A dosing pump must always stop at the same angle. Its motor has a plain rear shaft, 14 mm across and 20 mm long, turning at up to 300 rpm. We need a target on that shaft for an inductive sensor to see once a turn.

The sensor's face looks away from the motor, 10.4 mm behind the motor's rear, with its centre 29.5 mm from the shaft's axis. Its range is 4 mm on mild steel. The angle is set at assembly and must then hold.

Nothing else stands within 45 mm of the axis at that height, and there is plenty of room to the rear. The space is inside a ventilated cabinet and dry. Two pumps a machine, 400 pieces a year.

One tongue passing the sensor gives one signal a turn. It is 12 mm wide and reaches 34 mm from the axis, so it covers the sensor's centre at 29.5 with 4.5 mm beyond. It runs 1.1 mm from the face, well inside the range even though stainless shortens it.

Tongue and hub are milled from one piece of 303, hub up and then turned over. There is no joint between them that could slip and shift the angle. The tongue is 2 mm thick; at 300 rpm its imbalance is about 0.1 N, so it needs no counterweight.

The hub is 26 mm across and 10 mm long and points away from the motor. With the 1.1 mm gap set, 8.5 mm of it sits on the shaft. An M4 set screw at half height bears on the shaft and lets the fitter turn the vane to any angle. The corners where tongue meets hub have 3.5 mm radii.

The model, in CadQuery:

```python
"""Index vane. z = 0 is the tongue's face towards the sensor, 11.5 mm behind the motor's rear; z points away from the motor."""

import cadquery as cq

LEAD_IN = 0.5
SLIP = 0.05
NEMA34 = (86, 80, 69.6, 6.5, 73, 2, 14, 37, 9, 20, 6)
VANE_HUB = 26
VANE_H = 10
VANE_R = 34
VANE_W = 12
VANE_T = 2

CRANK_BORE = NEMA34[6] + SLIP

tongue = cq.Workplane("XY", origin=(-VANE_R, 0, 0)).box(
    VANE_R, VANE_W, VANE_T, centered=(False, True, False)
)

vane = (
    cq.Workplane("XY")
    .circle(VANE_HUB / 2)
    .extrude(VANE_T)
    .union(tongue)
    .edges("|Z and (not >X)")
    .fillet(3.5)
    .union(cq.Workplane("XY").circle(VANE_HUB / 2).extrude(VANE_H))
)

# Seats with a lead-in.
vane = (
    vane.faces("<Z")
    .workplane(origin=(0, 0, 0))
    .cskHole(CRANK_BORE, CRANK_BORE + 2 * LEAD_IN, 90)
)

# Threaded holes
vane = vane.copyWorkplane(
    cq.Workplane("YZ", origin=(VANE_HUB / 2, 0, VANE_H / 2))
).hole(4, VANE_HUB / 2)

result = vane
```
